Yearly need is 5,000 of this guide, which lets a gripper's rod slide but not turn. Side hoses hang on the rod and have to keep their direction.

The rod's guide is hexagonal, 5.9 mm across flats, with corners rounded to 6.6 mm. It slides 12 mm, greased. Below the guide the rod steps out to 8 mm, and that step ends the upward stroke on the lower face. An M5 nut, 8 mm across flats, ends the downward stroke on the upper face, 17 mm above the lower one. A spring, 8.4 mm inside and 9.6 mm outside, also bears on the lower face with up to 5.5 N.

The whole is clamped by two M12 × 1 nuts, 3.5 mm thick, in a plate up to 8 mm thick with a hole of 12.2 to 12.5 mm.

Sliding without turning calls for a bore that matches the rod: a hexagon 6 mm across flats, which gives 0.1 mm of play. A broach cuts it in one pass after the outside has been turned from round C360 bar and threaded M12 × 1. The piece is then nickel plated.

The 17 mm between the two stops holds the plate and both nuts, 15 mm together.

A pocket in the middle, 8 mm across and 8 mm long, is wider than the hexagon's 6.9 mm corners. The broach therefore cuts only two lands of about 4 mm, and the pocket holds grease between them.

Both ends are countersunk to 7 mm, just beyond the corners, which gives the broach a clean start and the rod an easy entry. The countersinks go no wider, because the nut and the 8 mm step need the faces around them to land on. The nut's margin is thin: the standard allows an M5 bearing face of only 6.9 mm, so the nuts must be checked for a wider one.

The part in CadQuery (millimetres):

```python
"""Hexagon sleeve."""

import math

import cadquery as cq

SLEEVE_D = 12
ROD_D = 7
SLEEVE_L = 17
POCKET_D, POCKET_L = 8, 8  # holds grease between the two lands that guide the rod
LEAD = 0.6
GUIDE_AF = 6

sleeve = (
    cq.Workplane("XY")
    .circle(SLEEVE_D / 2)
    .extrude(SLEEVE_L)
    .faces("<Z or >Z")
    .edges()
    .chamfer(LEAD)
    .faces(">Z")
    .workplane(origin=(0, 0, SLEEVE_L))
    .cskHole(GUIDE_AF, ROD_D, 90)
    .faces("<Z")
    .workplane(origin=(0, 0, 0))
    .cskHole(GUIDE_AF, ROD_D, 90)
)

pocket = (
    cq.Workplane("XY", origin=(0, 0, (SLEEVE_L - POCKET_L) / 2))
    .circle(POCKET_D / 2)
    .extrude(POCKET_L)
)
guide = (
    cq.Workplane("XY")
    .polygon(6, GUIDE_AF / math.cos(math.pi / 6))
    .extrude(SLEEVE_L)
)

result = sleeve.cut(pocket).cut(guide)
```
